Job: the hinge pin at the foot of a rock breaker's boom, 60 a year.

From the machine's centre line, the post's two bosses begin 195 mm to each side. The left boss is 115 mm long, the right one 78 mm; both are bored 90 mm. The plates they are welded into also begin at 195 mm, and are 70 mm thick. The left boss is drilled for an M16 cross bolt, 22 mm from its outer end, which must keep the pin from turning and from wandering out.

Between the bosses the boom's hub turns on the pin. It has a bronze bush in each end, reaching from 100 to 190 mm off centre, with a bore of 89.92 mm once pressed in. Grease feeds them, but dust gets in.

The boom swings through 106°. In work, with the lift cylinder at relief and the slew stalled, the worse boss takes 400 kN.

Bending decides the steel. From the middle of a bush to the middle of the plates is 85 mm, so 400 kN makes 34 kN·m. On a section modulus of 71,100 mm³ that is about 480 MPa. Structural steel would yield. Quenched and tempered 42CrMo4 holds about 650 MPa at this size.

The diameter is 89.8 mm: 0.12 mm of play in the bushes for grease, and 0.2 mm in the bosses so that the pin can be driven out again. The length is 583 mm, from one boss's outer end to the other's, so both ends lie flush.

It is one plain cylinder, faced and drilled, then induction hardened against the grit and ground. Centre holes in both ends carry it for grinding. A 17.5 mm hole, 22 mm from one end, takes the M16 bolt; it lies outside the plates. Chamfers of 3 mm lead the pin through the bushes.

The part in CadQuery (millimetres):

```python
"""Foot pin, along z from its right end; the machine's centre line is at z = 273, and the cross bolt's hole is near the left end."""

import math
import cadquery as cq

PIN_PLAY = 0.2
COLLAR = 45
CROSS_AT = 22
PROUD = 8
CENTRE_HOLE, PIN_CHAMFER = 12, 3
CLEAR = {6: 6.6, 8: 9, 10: 11, 12: 13.5, 16: 17.5, 20: 22, 24: 25}
POST_IN, POST_CHEEK_T, POST_DOUBLER_T = 195, 40, 30
POST_OUT = POST_IN + POST_CHEEK_T + POST_DOUBLER_T

pin, bolt = 90, 16
boss_length = POST_OUT - POST_IN + COLLAR
boss_plain = POST_OUT - POST_IN + PROUD
length = 2 * POST_IN + boss_length + boss_plain


def pin_profile(d, length):
    d, c, deep = d - PIN_PLAY, PIN_CHAMFER, CENTRE_HOLE / 2 / math.tan(math.radians(30))
    return [(0, deep), (CENTRE_HOLE, 0), (d - 2 * c, 0), (d, c), (d, length - c), (d - 2 * c, length), (CENTRE_HOLE, length), (0, length - deep)]


# half section of (diameter, z), revolved about z
body = (
    cq.Workplane("XZ")
    .polyline([(d / 2, z) for d, z in pin_profile(pin, length)])
    .close()
    .revolve(360, (0, 0), (0, 1))
)

cross_hole = (
    cq.Workplane("YZ", origin=(0, 0, length - CROSS_AT))
    .circle(CLEAR[bolt] / 2)
    .extrude(pin, both=True)
)

result = body.cut(cross_hole)
```
